A robot's wrist has a grease room for two bevel gears. Its round mouth stays open until the gears are set, and this part then shuts it.

- Mouth: 84 mm across, in a flat aluminium rim that reaches out to 108 mm.
- Threads in the rim: six M4 on a 96 mm circle, the first at 30°.
- A flat rubber gasket lies between.
- Warm grease raises the pressure inside to 0.3 bar at most.
- The wrist works beside a grinding belt, in metal dust and splashes, and swings fast, so weight should be low.
- It comes off for service, and must not snag a hose or a sleeve.
- 1,500 pieces a year, with no money for a press tool.

With no press tool, a flat disc cut by laser is the cheapest shape that does the job. I take 5052 aluminium sheet, which is light and doesn't rust in the splashes.

The thickness is 3 mm. At 0.3 bar the 84 mm that lie free are stressed to about 7 MPa and bow by less than 0.05 mm, so the gasket stays evenly pressed.

The disc is 108 mm across, flush with the rim, so its edge can't catch a hose. Only the six screw heads stand out. Six plain 4.5 mm holes on the 96 mm circle pass the M4 screws. They leave 3.75 mm of metal to the edge. The cut edges are tumbled, and the disc is painted.

CAD program (CadQuery, mm):

```python
"""Wrist cover."""

import cadquery as cq

CLEAR = {3: 3.4, 4: 4.5, 5: 5.5, 6: 6.6, 8: 9, 10: 11, 12: 13.5, 16: 18}

TILT_D = 108
TILT_BOLTS = 96, 6, 30  # pitch circle, count, start angle
COVER_T = 3

pcd, count, start = TILT_BOLTS
hole_d = CLEAR[4]

result = (
    cq.Workplane("XY")
    .circle(TILT_D / 2)
    .polarArray(pcd / 2, start, 360, count)
    .circle(hole_d / 2)
    .extrude(COVER_T)
)
```
